- Catch that holds a server's release lever shut until a finger frees it.
- Datum: its pivot, a fixed 4.2 mm post; x right, y back. Room 6 mm high under a steel floor, x to 10.5 at rest and to 14 when pressed, where the next server begins. An M3 screw with a 5.7 mm head closes the post 4 mm below the floor.
- Lever's tooth when shut: x 2.5 to 4.5, front face at y = -19. Opening, it moves forward. The lever's end reaches x = 2.5 at the front.
- Finger face at y = -27, level with the lever's.
- Return spring: 3.5 mm diameter, along y at x = 6.3, front end at y = 4.7, 1.6 N forward.
- Fixed stop faces behind: y = 5.5 for x -7 to -4, and y = 6.7 for x -3 to 9.5.
- Someone may tug the shut lever with 60 N.
- 50,000 a year; no paint.

The tug decides the shape. The hook's ledge takes the tooth about 4 mm to the right of the pivot, so a forward pull of 60 N turns the catch further shut, with about 60 x 4 = 240 Nmm, against its stop.

The ledge overlaps the tooth by 1.5 mm at the upper face. Pressing the front sideways turns the catch 7.5°, which moves the ledge 19.4 x sin 7.5° ≈ 2.5 mm and clears the tooth. The straight back edge meets one stop face at rest and the other at full swing.

I cast it in zinc and plate it with nickel: strong in 5.5 mm of height, with the hook, spring pocket and bore formed in one shot. The sides have 1.5° of draft. The bore is 4.4 for the post, and a 6.4 recess hides the screw's head.

The spring is light at the finger, about 0.4 N, so its hold under vibration is still to be tested.

The model, in CadQuery:

```python
"""Lever button."""

import math

import cadquery as cq

NOSE = -3
CATCH_AT = (40, 24)
CAST_HEIGHT = 5.5
CATCH_SPRING = (46.3, 28.7, 3.2)
DRAFT = 1.5


def corner(u, v):
    return cq.selectors.NearestToPointSelector((u, v, 0))


def prism(sketch):
    """The sketch extruded down from the top face, narrowing by the draft."""
    return cq.Workplane("XY").placeSketch(sketch).extrude(-CAST_HEIGHT, taper=DRAFT)


x, y = CATCH_SPRING[0] - CATCH_AT[0], CATCH_SPRING[1] - CATCH_AT[1]
nose = NOSE - CATCH_AT[1]

# nose
foot = (
    cq.Sketch()
    .polygon([(3, nose), (9.5, nose), (9.5, -19.4), (3, -19.4), (3, nose)])
    .vertices(corner(3, nose))
    .fillet(0.8)
    .reset()
    .vertices(corner(9.5, nose))
    .fillet(2)
    .reset()
)

# stem, running up into the head
stem = (
    cq.Sketch()
    .polygon([(5, -22), (9.5, -22), (9.5, -7), (5, -5.2), (5, -22)])
    .vertices(corner(9.5, -7))
    .fillet(1)
    .reset()
)

# head, its slanted side running on into the stem
slant_end = (7, -15.5 - 2 * 11.5 / 11)
head = (
    cq.Sketch()
    .polygon([(-6, 5.5), (-6, -4), slant_end, (7, 5.5), (-6, 5.5)])
    .vertices(corner(-6, -4))
    .fillet(3)
    .reset()
)

# arm beside the head
arm = cq.Sketch().polygon([(5, -3.8), (9.5, -2), (9.5, 5.5), (5, 5.5), (5, -3.8)])

button = prism(foot).union(prism(stem)).union(prism(head)).union(prism(arm))

# notch for the catch spring, widening towards the bottom
spread = CAST_HEIGHT * math.tan(math.radians(DRAFT))
notch = (
    cq.Workplane("XY", origin=(x, y - spread, -CAST_HEIGHT))
    .rect(4 + 2 * spread, 8)
    .extrude(CAST_HEIGHT, taper=DRAFT)
) if False else (
    cq.Workplane("XY", origin=(x, y - spread + 2, -CAST_HEIGHT))
    .rect(4 + 2 * spread, 4)
    .extrude(CAST_HEIGHT, taper=DRAFT)
)
button = button.cut(notch)

# pivot hole with a drafted counterbore from below
bore = cq.Workplane("XY").circle(4.4 / 2).extrude(-CAST_HEIGHT)
counterbore = (
    cq.Workplane("XY", origin=(0, 0, -CAST_HEIGHT))
    .circle(6.4 / 2)
    .extrude(1.8, taper=3)
)

result = button.cut(bore).cut(counterbore)
```
